A 100 g desk robot and its dock must not slide or scratch the desk when the dock's turntable starts and stops, which twists the dock by about 1 mN·m. This part covers the dock's flat underside, which has a radius of 22.4 mm about the turntable axis and is drawn out backwards to a round tail of 9.6 mm radius, ending 36.5 mm behind the axis. Four screw wells 3.6 mm across, at 11 mm ahead and 19.05 mm to either side and at 30 mm behind and 7.6 mm to either side, must stay open for service, while three 1.1 mm holes at radius 19 mm, straight ahead and at ±110°, should be hidden; 50,000 a year.

Grip and a soft face both point to rubber. At a friction of 0.5, 1 N of weight acting at a mean radius of 15 mm resists 7.5 mN·m, well above the 1 mN·m of the turntable's starts.

EPDM sheet with an adhesive back, cut on a steel-rule die, needs no mould. At 0.5 mm thick it lifts the hard underside clear of the desk and adds almost no height.

The outline follows the flat, because a large area spreads the grip, but stops 0.5 mm short at the tail. Each screw well gets a 5.2 mm cut-out, 0.8 mm clear all round, so a screwdriver goes in without peeling the pad. The wells lie so near the rim that all four cut-outs break through it and become open notches, which also avoids thin strips that would tear. The three small holes are simply covered.

The part in build123d (millimetres):

```python
"""Base pad."""

import math
from build123d import *

BASE_R, TAIL_X, TAIL_R = 28.3, -40.5, 15.5
PAD_T = 0.5
BOTTOM_ROUND = 5.9
TAIL_ROUND = 3.8
CASE_SCREW_R = 22
CASE_SCREW_ANGLE = 60
TAIL_SCREW = (-30, 7.6)


def polar(r, degrees):
    return r * math.cos(math.radians(degrees)), r * math.sin(math.radians(degrees))


def both(u, v):
    """A place and its twin across the robot's middle."""
    return (u, v), (u, -v)


CASE_SCREWS = (*both(*polar(CASE_SCREW_R, CASE_SCREW_ANGLE)), *both(*TAIL_SCREW))
CUT = Mode.SUBTRACT


def teardrop(r, tail, tail_r):
    """The base in plan: a circle about the turntable, drawn out to a round tail."""
    centre = tail + tail_r
    way = Vector(polar(1, 90 + math.degrees(math.asin((r - tail_r) / -centre))))
    a, b = way * r, Vector(centre, 0) + way * tail_r
    a2, b2 = Vector(a.X, -a.Y), Vector(b.X, -b.Y)
    return Wire([Edge.make_three_point_arc(a2, (r, 0), a), Edge.make_line(a, b), Edge.make_three_point_arc(b, (tail, 0), b2), Edge.make_line(b2, a2)])


with BuildPart() as pad:
    with BuildSketch():
        add(Face(teardrop(BASE_R - BOTTOM_ROUND, TAIL_X + TAIL_ROUND + 0.7, TAIL_R - BOTTOM_ROUND)))
        with Locations(*CASE_SCREWS):
            Circle(2.6, mode=CUT)
    extrude(amount=PAD_T)

result = pad.part
```
